The soft gripping face of a robot fingertip has to pass a touch of up to 18 N to a sensor film beneath it and not slip on smooth objects. From the fingertip's pivot outward, it covers an aluminium carrier 9.2 mm wide, whose flat face leans back from 4.8 mm in front of the finger's axis at 8.3 mm to 1.6 mm behind it at 21 mm and then turns over the nose, rising 1 mm in 6. The film on that face is 7.6 mm wide and 0.2 mm thick, begins at 8.6 mm and runs on 4.5 mm over the nose, and its tail leaves round the carrier's near end. The pad must meet the metal tip flush, 18 mm wide near the pivot and 14 mm at 21 mm out, along an edge through 10 mm in front at 4.5, 2 mm behind at 10.5 and 11 mm behind at 28. It is bonded on cold, works indoors, and 800 are used each year.

Nitrile rubber of about 40 Shore A is soft enough to wrap round an object and tough enough for handling. I press and cure the pad alone and bond it afterwards, so the film never sees the mould's heat.

The inside is a pocket that fits carrier and film. Over the middle of the flat face it leaves roughly 2 to 3 mm of rubber. Spread over the film's 7.6 x 13.9 mm on the flat face, 18 N is 0.17 MPa, a light load for the rubber. At the very nose the cover grows to about 5 mm, where a finger meets edges first.

Beside the carrier the rubber is up to about 4.2 mm thick. These flanks bond to the carrier's sides, take the shear of a sliding grip and close the film in. The pocket starts up to 1.4 mm before the carrier, which leaves a gap for the tail. The outside is one smooth dome that continues the metal tip, so there's no step to catch.

CAD program (FreeCAD, mm):

```python
"""Tip pad."""

import math
import FreeCAD as App
import Part
from FreeCAD import Vector

TIP = 27
TIP_SKIN = [(-9, 9, 8, 10.2, 3), (4, 9, 8, 10.3, 2.8), (9, 8.9, 7.2, 10.6, 2.6), (15, 8.4, 4.9, 11, 2.5), (21, 7.1, 1.3, 11.1, 2.4), (25, 4.9, -2.6, 10.3, 2.2), (TIP, 1.2, -6.1, 8.1, 2)]
PAD_EDGE = [(-10, 4.5), (2, 10.5), (11, 28)]
PAD_LAND = [(-5.2, 7.5), (1.6, 21)]
PAD_CORE = 4.6
FILM = 0.2
FILM_NOSE = 4.5


def polar(radius, angle, centre=(0, 0)):
    """A point of the side view."""
    return centre[0] - radius * math.sin(math.radians(angle)), centre[1] + radius * math.cos(math.radians(angle))


def aim(a, b):
    """The angle of the line from a to b in the side view."""
    return math.degrees(math.atan2(a[0] - b[0], b[1] - a[1]))


FAR = 60
ALL = (-FAR, FAR)


def prism(span, points):
    """A side view outline, extruded along x."""
    corners = [Vector(span[0], y, z) for y, z in points]
    outline = Part.makePolygon(corners + corners[:1])
    return Part.Face(outline).extrude(Vector(span[1] - span[0], 0, 0))


def even(rows, count):
    """Rows at even steps, on curves that pass through the given ones and never overshoot them."""
    steps = [math.hypot(b[0] - a[0], max(abs(v - u) for u, v in zip(a[1:4], b[1:4]))) for a, b in zip(rows, rows[1:])]
    rates = [[(v - u) / h for u, v in zip(a, b)] for a, b, h in zip(rows, rows[1:], steps)]
    slopes = [rates[0], *([2 * p * q / (p + q) if p * q > 0 else 0 for p, q in zip(a, b)] for a, b in zip(rates, rates[1:])), rates[-1]]
    out = []
    for i in range(count):
        s, k = i * sum(steps) / (count - 1), 0
        while k < len(steps) - 1 and s > steps[k]:
            s, k = s - steps[k], k + 1
        t, h = s / steps[k], steps[k]
        out.append([(1 + 2 * t) * (1 - t) ** 2 * a + t * (1 - t) ** 2 * h * p + t * t * (3 - 2 * t) * b + t * t * (t - 1) * h * q
                    for a, b, p, q in zip(rows[k], rows[k + 1], slopes[k], slopes[k + 1])])
    return out


def oval(angle, power):
    """A point of the unit oval: a circle at power 2, nearly a square at 6."""
    c, s = math.cos(angle), math.sin(angle)
    scale_by = (abs(c) ** power + abs(s) ** power) ** (-1 / power)
    return c * scale_by, s * scale_by


def link_skin(rows):
    """A link's skin."""
    sections, count = [], 32
    for z, half, front, back, power in even(rows, 18):
        units = [oval(math.pi / 2 - math.pi * k / 16, power) for k in range(count + 1)]
        points = [Vector(half * u, (back - front) / 2 + (back + front) / 2 * v, z) for u, v in units]
        lead = Vector(half * math.tan(math.pi / 16), 0, 0)
        curve = Part.BSplineCurve()
        curve.interpolate(Points=points, InitialTangent=lead, FinalTangent=lead, Parameters=[float(k) for k in range(count + 1)])
        sections.append(Part.Wire([curve.toShape()]))
    return Part.makeLoft(sections, True, False, False, 8)


def nose_end():
    return PAD_LAND[1][0] + 12, PAD_LAND[1][1] + 2


def behind_edge():
    return prism(ALL, [(-FAR, -FAR), (-FAR, PAD_EDGE[0][1]), *PAD_EDGE, (FAR, PAD_EDGE[-1][1]), (FAR, -FAR)])


def tip_core():
    (start, start_z), (nose, nose_z) = PAD_LAND
    return prism((-PAD_CORE, PAD_CORE), [(start, 0), (start, start_z), (nose, nose_z), nose_end(), (nose_end()[0], 0)])


def make_film():
    """As it lies on its carrier; a tip's film runs on round the nose."""
    across = (0.8 - PAD_CORE, PAD_CORE - 0.8)
    corner, rise, nose = PAD_LAND[1], aim(*PAD_LAND), aim(PAD_LAND[1], nose_end())
    start, end = polar(1.2, rise, PAD_LAND[0]), polar(FILM_NOSE, nose, corner)
    mitre = polar(FILM / math.cos(math.radians(rise - nose) / 2), (rise + nose) / 2 + 90, corner)
    return prism(across, [start, corner, end, polar(FILM, nose + 90, end), mitre, polar(FILM, rise + 90, start)])


def make_pad():
    dome = link_skin(TIP_SKIN)
    under = behind_edge().multiFuse([tip_core(), make_film()]).removeSplitter()
    return dome.cut(under).removeSplitter()


result = make_pad()
Part.show(result)
```
